Two of these stand either side of a lifting actuator's foot. The foot must rest on them but be free to rise 30 mm, so that the actuator can push up and never pull down.

Datum: deck top, on the actuator's axis; x along the gearbox, y across.
- Foot bolt: 6 mm shoulder, along y, resting at z 22; 55 mm between head and washer, across both.
- Gearbox: 44 mm wide, underside at z 36 at rest. It must be kept from turning over the whole rise.
- Deck threads: M5 at x ±20, y ±39.
- A switch under the gearbox is held to one of the two, on the +y side, by M3 screws along y, at x −16 and −28, z 16.8.
- Walls at y ±58.5 limit the room.
- Load on the pair: 500 N down at rest; 230 N up at the end of the rise, when the machine is carried.
- 6,000 a year, indoors.

One bend makes a foot and an upright. I cut it from 3 mm S235 by laser, slot included, and zinc plate it. The same piece turned half round serves the other side, so both have the switch holes and only one uses them.

The slot is 6.3 mm wide and 36 mm long, from z 19 to 55. The 6 mm bolt rests at z 22 and can rise 30 mm. Each cheek takes 250 N at the slot's foot, which over 3 × 6 mm is 14 MPa. Above the slot 17 mm of metal remains for the carrying load.

The upright's inner face is 23.5 mm from the axis, 1.5 mm clear of the gearbox. It is 72 mm high: after the full rise the gearbox's underside is at 66 mm, so the cheeks still guide it.

Outside, the pair measures 53 mm, which leaves the 55 mm bolt free to slide. The feet end at 47 mm, inside the walls.

CAD program (build123d, mm):

```python
"""Fork cheek."""

from build123d import *

HIGH = (Align.CENTER, Align.CENTER, Align.MAX)
SIDES = (-1, 1)  # either way along x
HEAVY = 3
CLEAR = {2: 2.4, 3: 3.4, 4: 4.5, 5: 5.5, 6: 6.6}  # clearance holes by thread
DECK_LOW, DECK_T = 70, 6  # the deck's underside above the floor, and its thickness
DECK = DECK_LOW + DECK_T
ACTUATOR_X = 42
PIN_H = 22
PIN_D = 6
FORK, FORK_PITCH, FORK_TOE, FORK_SLOT, RELEASE = (68, 53, 72), (40, 78), 47, 6.3, 30  # a fork of two cheeks, which guide the gearbox over the slots' whole length
FOOT_SWITCH_BACK = 22  # from the foot's bolt to the switch under the gearbox
PIVOT_PLAY = 0.04
LINEAR_ACTUATOR_PIN = 6.4  # pin holes
LINEAR_ACTUATOR_LOW = 14  # rear pin to the gearbox's underside
PLUNGER_SWITCH_PITCH = 12  # between the threads
PLUNGER_FREE = 23  # its tip, free
PLUNGER_PRESSED = 4  # as it is held: 2 past its switching point and 4 short of its stop, where all tolerances together come to 1.3


def outline(corners, plane=Plane.XY):
    """A face through corners (x, y) or (x, y, radius)."""
    points = [tuple(c[:2]) for c in corners]
    turn = sum(a[0] * b[1] - a[1] * b[0] for a, b in zip(points, points[1:] + points[:1]))
    with BuildSketch(plane, mode=Mode.PRIVATE) as sketch:
        Polygon(*(points if turn > 0 else points[::-1]), align=None)
        for x, y, *radius in corners:
            if radius and radius[0]:
                fillet(sketch.vertices().sort_by_distance((x, y, 0))[0], radius[0])
    return sketch.sketch


def folded(points, t, plane):
    """The section of a bent sheet: one of its faces runs through the points, and the metal lies to their left."""
    ways = [(Vector(b) - Vector(a)).normalized() for a, b in zip(points, points[1:])]
    near, far = [], []
    for point, before, after in zip(points, ways[:1] + ways, ways + ways[-1:]):
        across = Vector(-before.Y - after.Y, before.X + after.X) * (t / (1 + before.dot(after)))
        turn = before.cross(after).Z
        radii = (0, 0) if abs(turn) < 1e-6 else (2 * t, t) if turn > 0 else (t, 2 * t)
        near.append((*point, radii[0]))
        far.append((point[0] + across.X, point[1] + across.Y, radii[1]))
    return outline(near + far[::-1], plane)


def facing(point, way):
    """A place at the point whose z points that way."""
    return Plane(point, z_dir=way).location


def pierce(places, d, depth):
    """Holes from each place, along its -z."""
    with Locations(*[p * Pos(0, 0, 0.5) for p in places]):
        Cylinder(d / 2, depth + 1, align=HIGH, mode=Mode.SUBTRACT)


FOOT_PIN = Pos(ACTUATOR_X, 0, DECK + PIN_H)
ACTUATOR = FOOT_PIN * Pos(0, 0, (PIN_D - PIVOT_PLAY - LINEAR_ACTUATOR_PIN) / 2)  # its eye is seated on the bolt
CHEEK_HOLES = [Pos(s * FORK_PITCH[0] / 2, -FORK_PITCH[1] / 2, HEAVY) for s in SIDES]
SWITCH_Z = ACTUATOR.position.Z - DECK + LINEAR_ACTUATOR_LOW - PLUNGER_FREE + PLUNGER_PRESSED
SWITCH_SEATS = [facing((FOOT_SWITCH_BACK + s * PLUNGER_SWITCH_PITCH / 2, -FORK[1] / 2, SWITCH_Z), (0, -1, 0)) for s in SIDES]  # in the cheek's frame

length, width, height = FORK
with BuildPart() as cheek:
    extrude(folded([(-FORK_TOE, 0), (HEAVY - width / 2, 0), (HEAVY - width / 2, height)], HEAVY, Plane.YZ), length / 2, both=True)
    with BuildSketch(Plane.XZ):
        with Locations((0, PIN_H + RELEASE / 2)):
            SlotOverall(RELEASE + PIN_D, FORK_SLOT, rotation=90)
    extrude(amount=width, both=True, mode=Mode.SUBTRACT)
    pierce(CHEEK_HOLES, CLEAR[5], HEAVY)
    pierce(SWITCH_SEATS, CLEAR[3], HEAVY)

result = cheek.part
```
